Grit must be lifted from under a pool cleaner into its leaning body. The same part carries the pivot of a float arm. Datum: the centre of the body's 26 mm inlet hole, 68 mm above the floor, in an ASA face that looks down and back at 45 degrees.

- Flow: at least 1.06 l/s. Coarse grit sinks at 0.3 m/s; bits of 8 mm must pass.
- Locating ribs on the face, 3 mm high, take an outline 34 mm wide that ends 29.5 mm ahead of the datum, on 13.2 mm corners. Behind, 19.1 mm are free across that width.
- Pivot: a steel pin of 6 × 40 mm, crosswise, 20 mm square below the face and 12.5 mm behind the datum. The arm on it is 16.5 mm thick and swings 15 degrees.
- A push on the float presses the pin toward the face with up to 630 N.
- Chlorinated water.
- Yearly need: 50,000.

Water must rise well above 0.3 m/s. A 26 mm bore gives 1.06 l/s ÷ 531 mm² = 2 m/s and suits the inlet hole. I stand the tube upright and stop it 14 mm above the floor: bits of 8 mm pass, and the water still sweeps in at 0.9 m/s.

The tube has a 2 mm wall and grows out of a slanted plate, 3 mm thick and 33.6 mm wide, which drops between the ribs with 0.2 mm a side. In ASA it can be cemented to the face.

Two ears beside the arm carry the pin in 6.3 mm holes. Each takes 315 N; where a lead-in shortens the hole, that bears on about 3.1 × 6 mm, or 17 MPa. The load runs straight up the ears into the face, so it closes the cemented joint. The right-hand hole has a lead-in, because the pin is pushed in from that side.

The piece is moulded along the tube, with a degree of draft in the bore; two side pins form the ears' holes.

The model, in CadQuery:

```python
"""Throat.

Z runs up from the floor and Y to the front; the brief's datum, the centre of the inlet hole, lies at (0, 7.2, 68.2).
BODY_AT places the leaning body's frame: its Z, the station, is square to the face, and the datum lies there at (0, 0, 30).
"""

import math
import cadquery as cq

LEAN, AXIS_Y, BASE_Z = 45, -14, 47
BODY_AT = cq.Location((0, AXIS_Y, BASE_Z), (1, 0, 0), LEAN - 90)
DRAFT, SEAT_DRAFT, CEMENT_GAP = 1, 0.6, 0.08
INLET_T = 3
INLET_Z = 33
INLET_BORE = 26
THROAT_BORE, THROAT_WALL, THROAT_GAP = 26, 2, 14
THROAT_PLATE, THROAT_CORNER_R = (16.8, -18.9, 29.3), 13  # half width, back, front
PIVOT_AT = (-12.5, 10)
PIN_HOLE_D = 6.3
EAR_T = 3.8
EAR_R = 6.6
ARM_D = 16.5
ARM_PLAY = 0.3


def in_product(front, station):
    """The product's y and z of a point in the body's middle plane."""
    _, y, z = (BODY_AT * cq.Location((0, front, station))).toTuple()[0]
    return y, z


THROAT_Y = in_product(-INLET_BORE / 2, INLET_Z - INLET_T)[0] + THROAT_BORE / 2 + 1


def slope(degrees):
    return math.tan(math.radians(degrees))


def turned(*corners):
    """A solid of revolution about Z from its corners (radius, z)."""
    return cq.Workplane("XZ").polyline(corners).close().revolve(360, (0, 0, 0), (0, 1, 0))


def across(*corners, half=40):
    """A prism along X, to both sides, from its corners (y, z)."""
    return cq.Workplane("YZ").polyline(corners).close().extrude(half, both=True)


def throat_plan():
    """The outline of the throat's plate; it runs on past the back edge."""
    half, back, front = THROAT_PLATE
    corners = [(-half, back - 1), (half, back - 1), (half, front), (-half, front), (-half, back - 1)]
    return cq.Sketch().polygon(corners).vertices(">Y").fillet(THROAT_CORNER_R).reset()


def under_throat_plate():
    """All that lies under the cemented face of the throat's plate and before its back edge, in the product's frame."""
    top, back = INLET_Z - INLET_T - CEMENT_GAP, THROAT_PLATE[1]
    return across((back, -300), (300, -300), (300, top), (back, top), half=100).val().moved(BODY_AT)


def throat_bore():
    r = THROAT_BORE / 2
    return turned(
        (0, THROAT_GAP), (r, THROAT_GAP), (r + 90 * slope(DRAFT), THROAT_GAP + 90), (0, THROAT_GAP + 90)
    ).translate((0, THROAT_Y, 0))


def make_throat():
    # An upright tube on a slanted plate that is cemented to the face, between its locating ribs; two ears carry the float's pin
    (half, back, _), (y, z), top = THROAT_PLATE, PIVOT_AT, INLET_Z - INLET_T
    r, gap = THROAT_BORE / 2 + THROAT_WALL, ARM_D / 2 + ARM_PLAY
    pivot = cq.Location((0, *in_product(*PIVOT_AT)), (0, 1, 0), 90)

    ears = (
        cq.Workplane("XY", origin=(0, 0, in_product(back, top)[1]))
        .rarray(2 * gap + EAR_T, 1, 2, 1)
        .rect(EAR_T + 0.3, 80)
        .extrude(-50, taper=SEAT_DRAFT)
        .intersect(
            across(
                (back - 1, top), (back - 1, z - 2), (y - 2, z - EAR_R - 1), (16, z - EAR_R - 1), (8, top)
            ).val().moved(BODY_AT)
        )
    )

    tube = (
        turned(
            (0, THROAT_GAP), (r - 0.05, THROAT_GAP), (r + 90 * slope(DRAFT), THROAT_GAP + 90), (0, THROAT_GAP + 90)
        )
        .faces("<Z").edges().fillet(1)
        .translate((0, THROAT_Y, 0))
    )

    hole, outer = PIN_HOLE_D / 2, gap + EAR_T
    pin_hole = turned(
        (0, -half), (hole, -half), (hole, outer - 0.6), (hole + 0.8, outer + 0.4), (0, outer + 0.4)
    ).val().moved(pivot)

    return (
        cq.Workplane(cq.Plane(BODY_AT * cq.Location((0, 0, top))))
        .placeSketch(throat_plan())
        .extrude(-INLET_T, taper=2 * DRAFT)
        .union(ears)
        .union(tube)
        .intersect(under_throat_plate())
        .cut(throat_bore())
        .cut(pin_hole)
    )


result = make_throat()
```
